- Stops an encoder's body from turning while its shaft turns with a servomotor.
- Datum: the encoder's front face, on the motor's axis.
- Encoder: 37 mm in diameter, with two M3 threads in its front face, 14 mm above and below the axis.
- Motor casting: two M3 threads, 31 mm to the left and right. Their seats face rearward, in the encoder's front plane but for the part's own thickness.
- The encoder's body follows 0.03 mm of shaft run-out and 0.3 mm of shaft growth. Neither may load its small bearings much.
- Any twist about the axis reads as a position error.
- Room: a well of 75 mm diameter, with the encoder in its middle.
- 10,000 a year.

The arm must be soft in three directions and stiff in one, the twist. Thin legs parallel to the shaft do this for run-out and twist. Each bends easily across its face and hardly at all along its width. One pair, left and right, stands on the casting; a second pair, above and below, holds the encoder. Crossed like this, one pair or the other gives way to any run-out. Along the shaft the legs are stiff, so for its growth the flat frame and the feet bend instead.

The part is stamped and bent from 0.3 mm 301 spring steel. A 47 mm square frame with a 39 mm hole lies round the encoder, 4 mm behind the feet, and joins the four legs, each 20 mm wide. Two feet turn outward and two inward, with 3.4 mm holes for the M3 screws. The outer feet stay inside a 72 mm circle.

I estimate 6 N for the run-out, 3 N for the growth and 260 N m/rad in twist, all to be tested. The legs' roots have 0.5 mm radii against cracks.

CAD program (build123d, mm):

```python
"""Torque arm. Two crossed pairs of legs stand parallel to the shaft, one on the motor casting and one on the encoder's front face. Each pair gives one way:
0.03 of run-out costs 6 N and 0.3 of the shaft's growth 3 N, while the arm is 260 N m/rad stiff about the axis."""

from build123d import *

ENCODER_SCREW_Y = 14
ARM_T, ARM_BEND, ARM_SCREW_X, ARM_HOLE = 0.3, 1.2, 31, 3.4
ARM_FRAME, ARM_CORNER, ARM_BORE, ARM_DROP = 23.5, 8, 39, 4  # its frame lies round the encoder, behind the feet
ARM_LEG, ARM_LEG_W, ARM_OUTER_TOE, ARM_INNER_TOE, ARM_TOE_R, ARM_ROOT_R = 25.5, 20, 35, 10, 2, 0.5


def outline(rows):
    """A face through corners (x, y) or (x, y, radius)."""
    clockwise = sum(a[0] * b[1] - a[1] * b[0] for a, b in zip(rows, rows[1:] + rows[:1])) < 0
    with BuildSketch() as face:
        with BuildLine():
            Polyline(*[row[:2] for row in (rows[::-1] if clockwise else rows)], close=True)
        make_face()
        for x, y, radius in (row for row in rows if len(row) > 2):
            fillet(face.vertices().sort_by_distance((x, y, 0))[0], radius)
    return face.sketch


ARM_SCREWS = [(side * ARM_SCREW_X, 0) for side in (1, -1)]
ENCODER_SCREWS = [(0, side * ENCODER_SCREW_Y) for side in (1, -1)]


def arm_leg(toe):
    """A leg on +x, from the frame forward to its foot, which ends at x = toe."""
    inside, outside, low = ARM_BEND, ARM_BEND + ARM_T, -ARM_DROP
    near, far = ARM_LEG, ARM_LEG + ARM_T
    foot = [(far, 0, inside), (toe, 0), (toe, ARM_T), (near, ARM_T, outside)] if toe > ARM_LEG else [(far, ARM_T, outside), (toe, ARM_T), (toe, 0), (near, 0, inside)]
    with BuildPart() as leg:
        with BuildSketch(Plane.XZ):
            add(outline([(ARM_FRAME, low), (far, low, outside), *foot, (near, low + ARM_T, inside), (ARM_FRAME, low + ARM_T)]))
        extrude(amount=ARM_LEG_W / 2, both=True)
        fillet(leg.edges().filter_by(Axis.Z).filter_by_position(Axis.X, toe - 0.1, toe + 0.1), ARM_TOE_R)
    return leg.part


with BuildPart() as arm:
    with BuildSketch(Plane.XY.offset(-ARM_DROP)):
        RectangleRounded(2 * ARM_FRAME, 2 * ARM_FRAME, ARM_CORNER)
        Circle(ARM_BORE / 2, mode=Mode.SUBTRACT)
    extrude(amount=ARM_T)
    for leg, start in ((arm_leg(ARM_OUTER_TOE), 0), (arm_leg(ARM_INNER_TOE), 90)):
        with PolarLocations(0, 2, start):
            add(leg)
    roots = [edge for edge in arm.edges().filter_by(Axis.Z) if abs(min(abs(edge.center().X), abs(edge.center().Y)) - ARM_LEG_W / 2) < 0.01 and edge.center().Z < ARM_T - ARM_DROP]
    fillet(roots, ARM_ROOT_R)
    with Locations(*ARM_SCREWS, *ENCODER_SCREWS):
        Hole(ARM_HOLE / 2, 1)

result = arm.part
```
